The rating data of a current transformer must be readable from above for the life of the switchboard.
- Place: a shallow bed on top of the housing, curved to a radius of 48.9 mm across its width, straight along its length.
- Bed: 29.8 wide, 26 long, centred on the housing. It is 0.4 deep at the seam, but the housing's top falls by 0.6° toward both faces, which leaves 0.17 at the front end and 0.35 at the rear end. Only these two ends have a rim; the sides run out into grooves.
- A welded seam crosses the bed 8.5 mm behind its middle.
- Text: ratio, burden, class, voltage and frequency, on at least 20 x 20 mm.
- Hands and cloths wipe over the top; nothing may stand above the bed's rim.
- Indoors, -25 to 70 °C in store.
- It is applied by hand at the bench after the electrical test.
- 100,000 a year.

Text applied after the test points to a label, not to marks in the housing. It is cut from self-adhesive polyester film, which is thin enough to follow the 48.9 mm curve and to lie across the seam.

The film is 0.1 mm thick, adhesive included. Its surface lies 0.25 mm below the rim at the rear end and 0.07 mm at the front end. A film of 0.15 mm would leave only 0.02 mm at the front, which is less than the tolerance of a moulding, so it could stand above the rim. The long edges have no rim beside them, so a finger that wipes across the curve can touch them, and the adhesive alone holds them down.

The size is 23 x 25.4 mm. Along the bed that leaves 0.3 mm at each end, so the bed itself sets the label square. Across the curve 3.4 mm stays free on each side. The corners have a 1 mm radius, because a sharp corner is where a label starts to peel.

The model, in CadQuery:

```python
"""Rating label. It follows the arch, with its underside's middle at the origin."""

import cadquery as cq

TOP = 78.4
ARCH_W = 31
ARCH_TOP = 80.9
BED_DEPTH = 0.4
LABEL_T = 0.1  # with the adhesive; the bed's front rim is only 0.17 high
RATING_W = 23
RATING_L = 25.4
LABEL_R = 1
ARCH_R = ((ARCH_W / 2) ** 2 + (ARCH_TOP - TOP) ** 2) / (2 * (ARCH_TOP - TOP))
BED_R = ARCH_R - BED_DEPTH

outline = (
    cq.Workplane("XY")
    .rect(RATING_W, RATING_L)
    .extrude(RATING_W, both=True)
    .edges("|Z")
    .fillet(LABEL_R)
)

result = (
    cq.Workplane("XZ")
    .center(0, -BED_R)
    .circle(BED_R + LABEL_T)
    .circle(BED_R)
    .extrude(RATING_L, both=True)
    .intersect(outline)
)
```
